- Purpose: a threaded mouth on the sloping roof of a spray tank, through which people pour from cans.
- Datum: centre of the lip, z outward.
- Tank: HDPE, with an 84 mm round hole cut for this part. The joint must stay tight for years.
- Cap: 96 mm thread of 4 mm pitch, 128 mm across its grip, reaching 22 mm below the lip. Fingers must get round it.
- Seal in the cap: flat rubber ring, 78 mm inside, 92 mm outside. It must press on the neck itself.
- Basket strainer: rim 82 mm across and 1 mm thick, basket 74 mm at the top; it drops in and lifts out.
- Contact with farm chemicals. Number: 1,000 a year.

HDPE welds reliably only to itself, so the neck is HDPE too, turned and threaded from thick tube and spin-welded to the roof. Turning needs no mould and gives a clean thread.

A spigot 83.8 mm across and 3 mm long centres the neck in the tank's hole. The shoulder round it, out to 96 mm, is the weld face, about 6 mm wide.

From shoulder to lip it stands 48 mm high. The cap comes down 22 mm, which leaves 26 mm above the roof for fingers.

The bore is 78 mm, so the 74 mm basket passes. At the lip a seat 83 mm across and 1.5 mm deep takes the strainer's rim. The rim lies 0.5 mm below the lip, so the seal presses on the 4.5 mm ring of neck outside it and not on the strainer. The lip's outer edge is bevelled to start the thread.

The model, in OpenSCAD:

```openscad
// Filler neck.

$fn = 96;

FILLER_D = 96;
FILLER_L = 48;
FILLER_BORE = 78;
FILLER_PILOT = 84;
FILLER_PITCH = 4;
STRAINER_SEAT_D = 83;
STRAINER_SEAT = 1.5;

eps = 0.01;

// spin-welded into the tank's wall
module tank_neck(d, length, bore, pilot, pitch) {
    rotate_extrude()
        polygon([
            [bore / 2, 0],
            [bore / 2, -length - 3],
            [pilot / 2 - 0.1, -length - 3],
            [pilot / 2 - 0.1, -length],
            [d / 2, -length],
            [d / 2, -pitch / 2],
            [(d - pitch) / 2, 0]
        ]);
}

difference() {
    tank_neck(FILLER_D, FILLER_L, FILLER_BORE, FILLER_PILOT, FILLER_PITCH);
    translate([0, 0, -STRAINER_SEAT])
        cylinder(d = STRAINER_SEAT_D, h = STRAINER_SEAT + eps);
}
```
